A robot rolls on this disc's rim and, with the ankle swung over, stands on its outer face. It weighs 230 g and at times stands on one foot, with its weight up to 26 mm from the disc's axis. We need 400 a year, for hard indoor floors.

Datum: middle of the disc's back, z outward. The servo's bracket ends at z −1.2, and the disc turns past it at 100 rpm.

The drive comes through a bought two-armed horn, 32 mm long. Its hub is 7 mm across and runs from z −0.6 to 4.6. The arms taper from 5.8 to 4 mm, lie between z 3.0 and 4.6, and have a 1.2 mm hole 7 mm out on each side. The horn's centre screw goes in from outside, and its head ends at z 4.3.

The tyre is an O-ring, 61 × 4, and must measure 71 mm outside when fitted. Nothing may reach beyond z 11.

Standing, only the rim should touch, never the horn or the rubber. So the disc is a dish, 66 mm across and 6.4 thick. Its rim stands 1.8 mm beyond the horn and 1.2 mm beyond the tyre. With a sole radius of 33 mm, weight at 26 mm stays 7 mm inside the edge.

The O-ring is stretched to a 63 mm bore, about 3 %, and lies 1.5 mm deep in a groove with 45° flanks, which print without support. The floor is 2 mm. Six pointed gussets tie it to the rim.

The horn lies in a raised pocket of its own shape with 0.1 mm of play. A 7.2 mm bore centres its hub, and the arms take the torque. Two small countersunk screws from behind go through 2 mm holes into the arms and pull them onto the pocket's floor. Their heads are sunk, because the bracket is only 1.2 mm away.

PLA, printed flat on its back with 40 % infill.

The model, in FreeCAD:

```python
"""Foot."""

import math

import FreeCAD as App
import Part
from FreeCAD import Vector

ANKLE_Z = 18.5
FOOT_RISE = 17  # foot axis above the ankle axis
AXLE_Z = ANKLE_Z + FOOT_RISE
KEY_PLAY = 0.1
LEAD_IN = 0.4
FOOT_D = 66
FOOT_W = 6.4
FOOT_FLOOR = 2
DISH_D, DISH_MOUTH = 58, 62.4
CORD, TYRE_D = 4, 2 * AXLE_Z  # O-ring 61 x 4, stretched 3 %
GUSSETS, GUSSET_TIP, GUSSET_W = 6, 19.5, 6
HUB_H, HUB_WALL, HUB_BLEND = 4.6, 1.2, 0.8
ARM_SCREW_HEAD = 3
ARM_SCREW_SUNK = 0.5
ARM_HOLES = [(-7, 0), (7, 0)]
ARM_CLEAR = 2
HORN_HUB = 7
HORN_REACH, HORN_ROOT, HORN_TIP, HORN_T = 16, 5.8, 4, 1.6


def horn_outline(arms, grow=0):
    """A servo horn's hub and tapered arms, the first along +x."""
    tip = HORN_REACH - HORN_TIP / 2
    hub, root, end = HORN_HUB / 2 + grow, HORN_ROOT / 2 + grow, HORN_TIP / 2 + grow
    # the arm's flank, y = root - slope * x, leaves the hub's circle at (x, y)
    slope = (root - end) / tip
    x = (root * slope + math.sqrt((root * slope) ** 2 + (1 + slope**2) * (hub**2 - root**2))) / (1 + slope**2)
    y = root - slope * x

    def point(px, py, turns):
        return App.Rotation(Vector(0, 0, 1), turns * 360 / arms).multVec(Vector(px, py, 0))

    edges = []
    for i in range(arms):
        edges += [
            Part.LineSegment(point(x, -y, i), point(tip, -end, i)).toShape(),
            Part.Arc(point(tip, -end, i), point(tip + end, 0, i), point(tip, end, i)).toShape(),
            Part.LineSegment(point(tip, end, i), point(x, y, i)).toShape(),
            Part.Arc(point(x, y, i), point(hub, 0, i + 0.5), point(x, -y, i + 1)).toShape(),
        ]
    return Part.Wire(edges)


def horn_pocket(arms, play):
    """The pocket for a horn's arms under z = 0, with a lead-in."""
    outlines = [horn_outline(arms, grow).translated(Vector(0, 0, z)) for grow, z in ((play + 0.3, 0), (play, -0.3), (play, -HORN_T))]
    return Part.makeLoft(outlines, True, True)


rim, centre, mid = FOOT_D / 2, (TYRE_D - CORD) / 2, FOOT_W / 2
touch = CORD / 2 / math.sqrt(2)
flank = touch + rim - (centre - touch)  # the groove's flanks lie at 45 degrees
profile = Part.makePolygon([
    Vector(centre - touch, 0, mid + touch),
    Vector(rim, 0, mid + flank),
    Vector(rim, 0, FOOT_W),
    Vector(DISH_MOUTH / 2, 0, FOOT_W),
    Vector(DISH_D / 2, 0, FOOT_FLOOR),
    Vector(0, 0, FOOT_FLOOR),
    Vector(0, 0, 0),
    Vector(rim, 0, 0),
    Vector(rim, 0, mid - flank),
    Vector(centre - touch, 0, mid - touch),
])
groove = Part.Arc(
    Vector(centre - touch, 0, mid - touch),
    Vector(centre - CORD / 2, 0, mid),
    Vector(centre - touch, 0, mid + touch),
).toShape()
foot = Part.Face(Part.Wire(profile.Edges + [groove])).revolve(Vector(0, 0, 0), Vector(0, 0, 1), 360)

# pointed gussets rise from the floor to the rim
side = Part.makePolygon([
    Vector(GUSSET_TIP - 1, -GUSSET_W, FOOT_FLOOR - LEAD_IN),
    Vector(DISH_MOUTH / 2, -GUSSET_W, FOOT_FLOOR - LEAD_IN),
    Vector(DISH_MOUTH / 2, -GUSSET_W, FOOT_W - 0.2),
    Vector(GUSSET_TIP - 1, -GUSSET_W, FOOT_FLOOR - LEAD_IN),
])
plan = Part.makePolygon([
    Vector(GUSSET_TIP - 1, 0, 0),
    Vector(DISH_MOUTH / 2, -GUSSET_W / 2, 0),
    Vector(DISH_MOUTH / 2, GUSSET_W / 2, 0),
    Vector(GUSSET_TIP - 1, 0, 0),
])
gusset = Part.Face(side).extrude(Vector(0, 2 * GUSSET_W, 0)).common(Part.Face(plan).extrude(Vector(0, 0, FOOT_W)))
gussets = [gusset.rotated(Vector(0, 0, 0), Vector(0, 0, 1), (i + 0.5) * 360 / GUSSETS) for i in range(GUSSETS)]
foot = foot.multiFuse(gussets).removeSplitter()

# the horn's hub centres the foot, and its two arms lie keyed in the pocket
hub = Part.Face(horn_outline(2, HUB_WALL)).extrude(Vector(0, 0, HUB_H))
foot = foot.fuse(hub).removeSplitter()
blend = [
    e for e in foot.Edges
    if all(abs(v.Z - FOOT_FLOOR) < 1e-4 and math.hypot(v.X, v.Y) < GUSSET_TIP - 1 for v in e.Vertexes)
]
foot = foot.makeFillet(HUB_BLEND, blend)
foot = foot.cut(horn_pocket(2, KEY_PLAY).translated(Vector(0, 0, HUB_H))).removeSplitter()
foot = foot.cut(Part.makeCylinder(HORN_HUB / 2 + KEY_PLAY, FOOT_W + 2, Vector(0, 0, -1)))
sink = ARM_SCREW_HEAD / 2 + ARM_SCREW_SUNK
for x, y in ARM_HOLES:  # for the screws that draw the arms onto the pocket's floor
    foot = foot.cut(Part.makeCylinder(ARM_CLEAR / 2, HUB_H, Vector(x, y, 0)))
    foot = foot.cut(Part.makeCone(sink, ARM_CLEAR / 2, sink - ARM_CLEAR / 2, Vector(x, y, 0)))

result = foot.removeSplitter()
Part.show(result)
```
